Closes the rear of a servo motor, carries its rear bearing and brings the leads out. Distances run rearward from the joint with the housing.
- Housing at 0 and encoder cover at 32: each has a 110 mm bore, 9.5 deep, sealed by a 106 x 2 O-ring. Both are 116 square, with corners bevelled by 13.
- Housing threads: M5 at (±29, ±53). Cover screws: M4 on a 128 circle, at the corners.
- Bearing 47 x 14, from 0 to 14, free to slide, with a 2 mm spring washer behind it. Load 400 N.
- Encoder coupling: two feet 30 wide at 21, each with two M3 screws, at (±8, ±38.5).
- Two connectors on the +x side, 57.2 from the axis, at 16, ±22 off centre; each has four M3 on 33 x 20 and a 16 mm lead bush with a collar 19 x 1.
- One M4 earth screw.
- Live winding ends reach 3.5 past the housing joint, 32 to 44 from the axis; the temperature sensor on them, on the connectors' side, reaches 6.5.
- Coolant spray outside; 6,000 a year.

Two spigots, a bearing hub, pads, bosses and a side face with holes in one short piece call for die casting in A380, and 6,000 a year pay for the die. The connectors' seat faces sideways, so a slide forms it together with its lead holes and screw holes.

A web, 4 mm thick at the hub and 2.5 at its rim, carries the hub, stiffened by ribs on the side away from the connectors. On their side an arc-shaped window lets the leads through. The web's ribs and bosses stop at 8, 4.5 clear of the winding ends. The corners are cored out to a skin of about 2 mm, to keep the thickness even.

Only what must fit is turned: the spigots to 109.94 with their O-ring grooves and joint faces, and the bearing seat to 47.02, so that the outer ring can slide under its spring. The shoulder at 16 leaves the washer its 2 mm. The M5 heads sink into pockets 8 deep and stay below the cover joint. Pads raised by 1 mm carry the coupling's feet and the earth lug.

The model, in CadQuery:

```python
"""Rear shield, drawn rearward from z = 0 at the joint with the housing; x points to the connectors.

The values named ..._Z count from the motor's front flange, 260 ahead of that joint.
"""

import math
import cadquery as cq

SIDE, CORNER = 116, 13
HALF = SIDE / 2
REAR_Z = 260
COVER_Z = 292
REAR_L = COVER_Z - REAR_Z
REAR_PARTING = 20
DIE_STEP = 0.25
DRAFT, CORE_DRAFT, STOCK = 1.2, 2.5, 0.5
SKIN, INNER_WALL_D, ROOM_R, ROOM_DRAFT, END_WALL = 2, 113, 1.9, 1.2, 3.5  # the castings' cored corners
WALL_PIN = (20.5, 54.2, 3.6, 9.5)
SEAT_PIN = (51, 30.5, 5, 8.5)
REGISTER_D, SPIGOT_L, SPIGOT_PLAY, RING_BORE = 110, 9, 0.06, 103
O_GROOVE_D = 107
O_GROOVE_W = 2.7
O_GROOVE_AT = 4
LEAD_IN = 0.6
SCREW_ACROSS, SCREW_OUT, NOTCH_W = 29, 53, 9.2
REAR_NOTCH = 8
REAR_SCREWS = [(i * SCREW_ACROSS, j * SCREW_OUT) for i, j in ((1, 1), (-1, 1), (-1, -1), (1, -1))]
COVER_CIRCLE = 128
COVER_THREAD = 12
CLEARANCE = {3: 3.4, 4: 4.5, 5: 5.5, 8: 9}
PITCH = {3: 0.5, 4: 0.7, 5: 0.8, 8: 1.25}
REAR_BEARING, REAR_BEARING_Z = (20, 47, 14), 260  # 6204
WAVE_GAP = 2
REAR_SHOULDER_D = 38
WALL = 4
RIB = 3
BOSS_D = 8
REAR_WEB = REAR_BEARING_Z + REAR_BEARING[2] + WAVE_GAP - REAR_Z
WINDOW_ANGLE, PAD_H, PAD_BOSS_L, PAD_BOSS_D = 36, 1, 13, 7  # rear web: opening for the leads, screw bosses
EARTH_R = 43
EARTH_ANGLE = 58
COUPLING_W = 30
COUPLING_SLOT_R = 38.5
FOOT_SCREWS = 16
BAR_W = 12
BAR_R = 1.5
SOCKET_Z, SOCKET_Y, SOCKET_SEAT = 276, 22, 57.2
SOCKET_HOLES = (33, 20)
SOCKET_BORE = 17
SOCKET_THREAD = 6
SOCKET_HOLE_DEPTH = 22
BUSH_COLLAR = (19, 1)


def polar(r, angle):
    return r * math.cos(math.radians(angle)), r * math.sin(math.radians(angle))


def lean(depth, angle=CORE_DRAFT):
    return depth * math.tan(math.radians(angle))


def corners(circle):
    return [polar(circle / 2, 45 + 90 * k) for k in range(4)]


def level(z):
    return cq.Workplane("XY", origin=(0, 0, z))


def section(points):
    """Half section (r, z) to revolve; the corners marked by a third number are rounded."""
    sketch = cq.Sketch().face(cq.Wire.makePolygon([p[:2] for p in points], close=True))
    for r, z, size in (p for p in points if len(p) == 3):
        sketch = sketch.vertices(cq.selectors.NearestToPointSelector((r, z, 0))).fillet(size).reset()
    return cq.Workplane("XZ").placeSketch(sketch)


def ring_section(bore, outside, z0, z1):
    return section([(bore / 2, z0), (outside / 2, z0), (outside / 2, z1), (bore / 2, z1)])


def octagon(inset=0):
    h = HALF - inset
    c = h - (CORNER - inset * (2 - math.sqrt(2)))
    return [(h, -c), (h, c), (c, h), (-c, h), (-h, c), (-h, -c), (-c, -h), (c, -h)]


def corner_rooms(pads):
    """What a casting has between its round inner wall and its skin, less the pads (x, y, width, height)."""
    rooms = cq.Sketch().face(cq.Wire.makePolygon(octagon(SKIN), close=True)).circle(INNER_WALL_D / 2, mode="s")
    for x, y, width, height in pads:
        rooms = rooms.push([(x, y)]).rect(width, height, mode="s").reset()
    return rooms.vertices().fillet(ROOM_R).reset()


def slots(spans, width, z):
    """Slots given by the centres of their round ends."""
    plan = level(z)
    for (x0, y0), (x1, y1) in spans:
        length = math.hypot(x1 - x0, y1 - y0) + width
        angle = math.degrees(math.atan2(y1 - y0, x1 - x0))
        plan = plan.pushPoints([((x0 + x1) / 2, (y0 + y1) / 2)]).slot2D(length, width, angle)
    return plan


def notches(places, z):
    """Screw-head pockets that open to the nearest side."""
    return slots([((x, y), (x, y + math.copysign(NOTCH_W, y))) for x, y in places], NOTCH_W, z)


def circles(places, d, z):
    return level(z).pushPoints(places).circle(d / 2)


def ribs(start, angle, count, r0, r1, z, width=RIB):
    return level(z).polarArray((r0 + r1) / 2, start, angle, count).rect(r1 - r0, width)


def spigot_line(face, way, length=SPIGOT_L, d=REGISTER_D - SPIGOT_PLAY):
    """Finished outline of a spigot, from its tip to beyond the corners of the joint face."""
    tip = face + way * length
    return [(d / 2 - LEAD_IN, tip), (d / 2, tip - way * LEAD_IN), (d / 2, face), (0.65 * SIDE, face)]


def spigot_cut(face, way):
    line = spigot_line(face, way)
    return section([*line, (line[-1][0], line[0][1])])


def groove_span(face, way):
    return sorted((face + way * O_GROOVE_AT, face + way * (O_GROOVE_AT + O_GROOVE_W)))


def cast_spigot(face, way, length=SPIGOT_L):
    r = REGISTER_D / 2 + STOCK
    return section([(0, face), (r + lean(length, 2) - 0.1, face), (r - 0.1, face + way * length), (0, face + way * length)])


def bore_cut(line):
    return section([(0, line[0][1]), *line, (0, line[-1][1])])


def drill_section(d, depth, tap_drill):
    """A tapped blind hole, mouth at z = 0: thread, three pitches more of tap drill and its point."""
    end = depth + 3 * (d - tap_drill)
    return section([(0, 0), (d / 2, 0), (d / 2, -depth), (tap_drill / 2, -depth), (tap_drill / 2, -end), (0, -end - lean(tap_drill / 2, 20))])


def tapped_hole(d, depth):
    return drill_section(d, depth, tap_drill(d)).revolve().val()


def tap_drill(d):
    return round(d - PITCH[d] + 0.01, 1)


REAR_HUB_END = REAR_BEARING_Z - REAR_Z - 1
REAR_BEARING_BORE = [
    (REAR_BEARING[1] / 2 + LEAD_IN, REAR_HUB_END), (REAR_BEARING[1] / 2 + 0.01, REAR_HUB_END + LEAD_IN), (REAR_BEARING[1] / 2 + 0.01, REAR_WEB),
    (REAR_SHOULDER_D / 2, REAR_WEB), (REAR_SHOULDER_D / 2, REAR_PARTING)]
COUPLING_PADS = [(0, k * COUPLING_SLOT_R) for k in (1, -1)]
FOOT_PLACES = [(k * FOOT_SCREWS / 2, y) for _, y in COUPLING_PADS for k in (1, -1)]
EARTH_PAD = polar(EARTH_R, EARTH_ANGLE)
SEAT = cq.Plane(origin=(SOCKET_SEAT, 0, 0), xDir=(0, 1, 0), normal=(1, 0, 0))  # flat for the sockets
SOCKET_PLACES = [(k * SOCKET_Y, SOCKET_Z - REAR_Z) for k in (1, -1)]
SOCKET_SCREWS = [(y + i * SOCKET_HOLES[0] / 2, z + j * SOCKET_HOLES[1] / 2) for y, z in SOCKET_PLACES for i in (1, -1) for j in (1, -1)]


def rear_shield_casting():
    """The outer body, then the steel that reaches into it from the die's front half, its rear half and a slide, which forms the sockets' seat and its holes."""
    tip, ring, web = REAR_L + SPIGOT_L, RING_BORE / 2, REAR_WEB
    hub, seat, stop = REAR_BEARING[1] / 2 + WALL, REAR_BEARING[1] / 2 - STOCK, REAR_SHOULDER_D / 2 - STOCK
    screw_ribs = [(SOCKET_SEAT - SOCKET_THREAD, k * (SOCKET_Y - SOCKET_HOLES[0] / 2)) for k in (1, -1)]  # behind the sockets' inner screws
    outer_screw = SOCKET_Y + SOCKET_HOLES[0] / 2
    pad_pins = [(SEAT_PIN[0], k * SEAT_PIN[1]) for k in (1, -1)]

    body = (
        level(REAR_PARTING).polyline(octagon()).close().extrude(-REAR_PARTING - STOCK, taper=DRAFT)
        .union(level(REAR_PARTING).polyline(octagon(-DIE_STEP)).close().extrude(REAR_L - REAR_PARTING + STOCK, taper=DRAFT))
        .union(cast_spigot(0, -1).revolve())
        .union(cast_spigot(REAR_L, 1).revolve())
        .cut(cq.Workplane(SEAT).rect(2 * SIDE, 2 * SIDE).extrude(SIDE))
    )

    pads = [(0, 0, 2 * SCREW_ACROSS + NOTCH_W + 3.4, SIDE), (HALF, 0, SIDE / 2, 2 * outer_screw + 5.6)]
    room_l = REAR_L - END_WALL + STOCK
    # a tongue of the room behind the sockets' outer screws
    tongues = [(SOCKET_SEAT - SOCKET_THREAD - 5.4, k * (outer_screw + 1.5)) for k in (1, -1)]
    rooms = (
        level(-STOCK).placeSketch(corner_rooms(pads)).extrude(room_l, taper=ROOM_DRAFT)
        .union(level(-STOCK).pushPoints(tongues).slot2D(11, 5, 90).extrude(room_l, taper=ROOM_DRAFT))
        .cut(ribs(45, 360, 4, ring, 0.65 * SIDE, REAR_L, BOSS_D + 0.4).extrude(-COVER_THREAD, taper=CORE_DRAFT))
    )

    front = section([
        (0, -SPIGOT_L), (ring + 0.6, -SPIGOT_L), (ring, web + 1.5, 0.8), (hub + 0.4, web, 1.5), (hub - 0.3, REAR_HUB_END), (seat + 0.3, REAR_HUB_END),
        (seat - 0.3, web - STOCK, 0.5), (stop + 0.1, web - STOCK), (stop - 0.2, REAR_PARTING), (0, REAR_PARTING)]).revolve()
    front = front.cut(ribs(90, 180, 5, hub - 1, ring + 1, web + 2).extrude(-10, taper=CORE_DRAFT))
    for places, d in ((FOOT_PLACES, PAD_BOSS_D), ([EARTH_PAD], BOSS_D)):
        front = front.cut(circles(places, d, web + 2).extrude(REAR_PARTING + PAD_H - PAD_BOSS_L - web - 2, taper=CORE_DRAFT))

    # window for the leads: a curved slot with round ends
    middle, wide = (hub + ring) / 2, (ring - hub - 5) / 2
    narrow = wide - lean(REAR_PARTING - web + 2, 2 * CORE_DRAFT)
    window_end = (
        section([(0, web - 2), (wide, web - 2), (narrow, REAR_PARTING), (0, REAR_PARTING)])
        .revolve(180)
        .translate((middle, 0, 0))
    )
    window = (
        section([(middle - wide, web - 2), (middle + wide, web - 2), (middle + narrow, REAR_PARTING), (middle - narrow, REAR_PARTING)])
        .revolve(2 * WINDOW_ANGLE)
        .rotate((0, 0, 0), (0, 0, 1), -WINDOW_ANGLE)
        .union(window_end.rotate((0, 0, 0), (0, 0, 1), WINDOW_ANGLE))
        .union(window_end.mirror("XZ").rotate((0, 0, 0), (0, 0, 1), -WINDOW_ANGLE))
    )
    # the screws' holes are cored as slots, into the thick of the wall
    screw_slots = [((x, y), (math.copysign(WALL_PIN[0], x), math.copysign(WALL_PIN[1] - 0.3, y))) for x, y in REAR_SCREWS]
    front = (
        front.union(window)
        .cut(circles(screw_ribs, 6.6, REAR_PARTING).extrude(2 - REAR_PARTING, taper=ROOM_DRAFT))
        .union(rooms)
        .union(slots(screw_slots, WALL_PIN[2] + 0.6, -STOCK).extrude(web + STOCK, taper=ROOM_DRAFT + 0.3))
        .union(circles(pad_pins, SEAT_PIN[2], -STOCK).extrude(SEAT_PIN[3], taper=CORE_DRAFT))
    )

    # pads under the whole of the coupling's feet, and under the earth lug
    feet = cq.Sketch().push(COUPLING_PADS).rect(COUPLING_W + 1, BAR_W + 1).reset().vertices().fillet(BAR_R).reset()
    wall_pins = [(i * WALL_PIN[0], j * WALL_PIN[1]) for i in (1, -1) for j in (1, -1)]
    rear = (
        section([(0, tip), (ring + 0.6, tip), (ring, REAR_PARTING, 0.8), (0, REAR_PARTING)]).revolve()
        .cut(level(REAR_PARTING).placeSketch(feet).extrude(PAD_H, taper=2 * CORE_DRAFT))
        .cut(circles([EARTH_PAD], BOSS_D, REAR_PARTING).extrude(PAD_H, taper=2 * CORE_DRAFT))
        .cut(circles(screw_ribs, 6.6, REAR_PARTING).extrude(REAR_L - REAR_PARTING - 2, taper=ROOM_DRAFT))
        .union(notches(REAR_SCREWS, REAR_L - REAR_NOTCH).extrude(REAR_NOTCH + SPIGOT_L, taper=-CORE_DRAFT))
        .union(circles(REAR_SCREWS, CLEARANCE[5] - 0.2, REAR_L - REAR_NOTCH).extrude(web + REAR_NOTCH - REAR_L, taper=CORE_DRAFT))
        .union(circles(wall_pins, WALL_PIN[2], REAR_L + STOCK).extrude(-WALL_PIN[3], taper=CORE_DRAFT))
        .union(circles(pad_pins, SEAT_PIN[2], REAR_L + STOCK).extrude(-SEAT_PIN[3], taper=CORE_DRAFT))
        .union(circles(corners(COVER_CIRCLE), tap_drill(4) - 0.2, REAR_L + STOCK).extrude(-8, taper=CORE_DRAFT))
    )

    slide = (  # pockets that core out the pad between the outer screws
        cq.Workplane(SEAT)
        .pushPoints([(k * (outer_screw - 2), SOCKET_Z - REAR_Z) for k in (1, -1)])
        .slot2D(SOCKET_HOLES[1] - 7, 5, 90)
        .extrude(-SOCKET_THREAD - 0.5, taper=CORE_DRAFT)
    )
    for places, d, depth in ((SOCKET_PLACES, SOCKET_BORE, SOCKET_HOLE_DEPTH), (SOCKET_PLACES, BUSH_COLLAR[0] + 0.4, BUSH_COLLAR[1]), (SOCKET_SCREWS, tap_drill(3), SOCKET_THREAD)):
        slide = slide.union(cq.Workplane(SEAT).pushPoints(places).circle(d / 2).extrude(-depth, taper=2))
    return body, front, rear, slide


shield, *steel = rear_shield_casting()
for part in steel:
    shield = shield.cut(part)
for face, way in ((0, -1), (REAR_L, 1)):
    shield = shield.cut(spigot_cut(face, way).revolve())
    shield = shield.cut(ring_section(O_GROOVE_D, REGISTER_D, *groove_span(face, way)).revolve())
shield = shield.cut(bore_cut(REAR_BEARING_BORE).revolve())
for places, d in ((REAR_SCREWS, CLEARANCE[5]), (corners(COVER_CIRCLE), 4), (FOOT_PLACES, 3), ([EARTH_PAD], 4)):
    shield = shield.cut(circles(places, d, -SPIGOT_L).extrude(REAR_L + 2 * SPIGOT_L))
socket_thread = tapped_hole(3, SOCKET_THREAD)
for y, z in SOCKET_SCREWS:
    place = cq.Location(SEAT) * cq.Location((y, z, 0))
    shield = shield.cut(cq.Workplane(obj=socket_thread.moved(place)))

result = shield
```
